A robot's cast base has a cable room that is open from below, and I need its closure. Datum is the base's vertical axis, with the tail towards −x. The recess for it is 7 mm deep and 229.5 mm in radius. Its tail runs out through the sides and end of a housing 180 mm wide that ends at x −360 and has 16 mm corners. Nothing may stand below the foot's face, which sits on a flat pedestal with a 240 mm hole at the axis.

The base has twenty M5 threads: fifteen at radius 221, every 21 degrees and centred on +x; four at x −272 and −340, y ±80; one at (−347, 0). Button heads are 2.75 mm high. Water can run down the cables and land at the axis; it must not collect. No load but handling. 400 a year.

Depth decides the thickness. A 3 mm sheet and a 2.75 mm head take 5.75 of the 7 mm, so the heads stay 1.25 mm clear of the pedestal. With no load to carry, 3 mm of S235 is enough, and zinc plating protects it from the water.

Laser cutting gives the whole outline and every hole in one pass. The disc has a 228 mm radius, 1.5 mm clear of the recess all round. The tail is 176 mm wide and ends at x −356, so it stays inside the housing's outer faces, and its corners are rounded to 14 mm. The twenty 5.5 mm holes keep the screws about 81 mm apart round the disc, close enough to press the rim onto liquid sealant. An 8 mm hole at the axis lets the water out.

CAD program (OpenSCAD, mm):

```openscad
// Bottom plate.

$fn = 96;

BOTTOM_R = 228;
BOTTOM_TAIL = [-356, 88];  // end, half width
BOTTOM_CORNER = 14;
BOTTOM_T = 3;
BOTTOM_SEAT = 7;
BOTTOM_BOLTS = [
    for (k = [-7:7]) polar(221, 21 * k),
    for (x = [-272, -340], y = [-80, 80]) [x, y],
    [-347, 0]
];
BOLT_CLEARANCE_D = 5.5;  // M5
WEEP_D = 8;  // at the axis: what runs down the cables leaves through the pedestal's hole

function polar(r, angle) = [r * cos(angle), r * sin(angle)];

// Clearance holes.
module cleared(spots, d) {
    for (p = spots)
        translate(p)
            circle(d = d);
}

// Round under the base, with a tail under the connector housing.
module bottom_outline(r, end, half_w) {
    // inner corners, where the tail meets the round
    offset(r = -BOTTOM_CORNER)
        offset(delta = BOTTOM_CORNER)
            union() {
                circle(r, $fn = 360);
                // outer corners of the tail
                offset(r = BOTTOM_CORNER)
                    offset(delta = -BOTTOM_CORNER)
                        translate([end, -half_w])
                            square([-end, 2 * half_w]);
            }
}

translate([0, 0, BOTTOM_SEAT - BOTTOM_T])
    linear_extrude(BOTTOM_T)
        difference() {
            bottom_outline(BOTTOM_R, BOTTOM_TAIL[0], BOTTOM_TAIL[1]);
            cleared(BOTTOM_BOLTS, BOLT_CLEARANCE_D);
            circle(d = WEEP_D);
        }
```
